Each of the five worm drives in a prosthetic hand must hold its grip when the current is off. This part turns the wheel. Heights are from the wheel's axis, positive away from the motor.

- Wheel: 30 teeth, right hand, module 0.5, pressure angle 20°, phosphor bronze, one tooth per turn; centre distance 10.53 mm.
- Motor shaft: 3 mm, with a flat 1 mm from its axis, ending at 1.5 mm. It gives at most 0.1 N m, turns at up to 770 rpm unloaded, and must bear no thrust or side load.
- Lower bearing: bore 4.43 mm, from -4.8 to -2.7 mm, with a thrust ledge at -4.8 mm.
- Upper bearing: bore 3.03 mm, with its thrust face at 3.6 mm.
- The locked wheel can load it with 1.9 N m.
- Without power, a 1.5 mm ball-end hexagon key turns it from the upper end.
- Fifty a year, greased.

One tooth per turn means a single start. The centre distance leaves a 6 mm pitch diameter, so the lead angle is asin(0.5 / 6) = 4.8°. The wheel then cannot drive the worm back while flank friction stays above about 0.08. Greased steel on bronze can fall to about 0.07, so the flanks alone do not assure the grip. The thrust face rubs too, at a mean radius of 1.9 mm: 3 × 0.084 = µ × (3 / cos 20° + 1.9) gives a limit of µ = 0.05 for both together, so the worm still holds. A second start would double the angle and lose that.

The thread is 7 mm over its tips and runs out on cones at both ends, so the thrust faces are whole rings. The lower journal is 4.4 mm, the upper 3 mm, and the shoulder at 3.52 mm leaves 0.08 mm of end float. The worm rides on the motor's flat with 0.04 mm of play a side, so the shaft passes torque only. A hexagon socket 1.55 mm across flats is broached in the upper end.

Sliding on bronze under load asks for a hard, smooth flank. The worm is turned with both journals and the thread in one chucking, then broached, case-hardened, ground on journals and thrust faces, and polished on the flanks.

The part in CadQuery (millimetres):

```python
"""Worm. Single start, right hand. It runs in a bush at each end and floats on the motor's flat, so the gearbox gives it torque and nothing else."""

import math
import cadquery as cq

LEAD_IN = 0.3
MODULE = 0.5
PRESSURE = 20
WORM_PD, WORM_Z0, WORM_Z1, THRUST_D = 6, -2.6, 3.52, 4.4  # the thread runs out on cones, so that both thrust faces are whole rings
JOURNAL_D, JOURNAL_L, WORM_FOOT = 3, 2.2, -4.8  # the upper journal, and the end of the lower one, which has the thrust faces' diameter
WORM_BORE_Z, CHIP_ROOM, WORM_SLIP, WORM_RELIEF = 1.8, 0.3, 0.04, 3.15  # end of the D bore, its pilot hole beyond that, its play a side, and the round bore in the lower journal
KEY_AF = 1.55
KEY_L = 1.6
KEY_PILOT = 1.6
LEAD_ANGLE = math.degrees(math.asin(MODULE / WORM_PD))
WORM_LEAD = math.pi * MODULE / math.cos(math.radians(LEAD_ANGLE))
WORM_OD, WORM_ROOT = WORM_PD + 2 * MODULE, WORM_PD - 2.5 * MODULE
GROOVE_TIP = 0.38  # leaves the mesh 0.09 of backlash
FOOT_EDGE = 0.1
SHAFT_D = 3
SHAFT_FLAT = 1


def rod_z(d, z0, z1):
    return cq.Workplane("XY", origin=(0, 0, z0)).circle(d / 2).extrude(z1 - z0)


def shaft_section(play, d=SHAFT_D, flats=(SHAFT_FLAT,)):
    """A round with flats at these places along x."""
    return (
        cq.Sketch()
        .circle(d / 2 + play)
        .push([(flat + math.copysign(play + 2, flat), 0) for flat in flats])
        .rect(4, 4, mode="s")
        .reset()
    )


r0, r1, cone, top = WORM_ROOT / 2, WORM_OD / 2 + 0.1, (WORM_OD - THRUST_D) / 2, WORM_Z1 + JOURNAL_L
widen, pilot = (r1 - r0) * math.tan(math.radians(PRESSURE)), (SHAFT_D / 2 + SHAFT_FLAT) / 2
turn = (
    cq.Workplane("XZ")
    .polyline([(r0, -GROOVE_TIP / 2), (r1, -GROOVE_TIP / 2 - widen), (r1, GROOVE_TIP / 2 + widen), (r0, GROOVE_TIP / 2)])
    .close()
    .sweep(cq.Wire.makeHelix(WORM_LEAD, WORM_LEAD, WORM_PD / 2), isFrenet=True)
)

part = (
    cq.Workplane("XZ")
    .polyline([
        (0, WORM_FOOT), (THRUST_D / 2 - FOOT_EDGE, WORM_FOOT), (THRUST_D / 2, WORM_FOOT + FOOT_EDGE),
        (THRUST_D / 2, WORM_Z0), (WORM_OD / 2, WORM_Z0 + cone), (WORM_OD / 2, WORM_Z1 - cone),
        (THRUST_D / 2, WORM_Z1), (JOURNAL_D / 2, WORM_Z1),
        (JOURNAL_D / 2, top - LEAD_IN), (JOURNAL_D / 2 - LEAD_IN, top), (0, top),
    ])
    .close()
    .revolve(360, (0, 0, 0), (0, 1, 0))
)
for k in range(-3, 3):
    part = part.cut(turn.translate((0, 0, k * WORM_LEAD)))

d_bore = cq.Workplane("XY", origin=(0, 0, WORM_BORE_Z)).placeSketch(shaft_section(WORM_SLIP)).extrude(-10)
pilot_hole = (  # the D bore's pilot hole, with its drill's point
    cq.Workplane("XZ", origin=(SHAFT_FLAT - pilot, 0, WORM_BORE_Z + CHIP_ROOM))
    .polyline([(0, -1), (pilot, -1), (pilot, 0), (0, 0.6 * pilot)])
    .close()
    .revolve(360, (0, 0, 0), (0, 1, 0))
)
key = cq.Workplane("XY", origin=(0, 0, top)).polygon(6, KEY_AF / math.cos(math.radians(30))).extrude(-KEY_L)

result = (
    part.cut(d_bore)
    .cut(pilot_hole)
    .cut(rod_z(WORM_RELIEF, WORM_FOOT, WORM_Z0))
    .cut(rod_z(KEY_PILOT, 0, top))
    .cut(key)
)
```
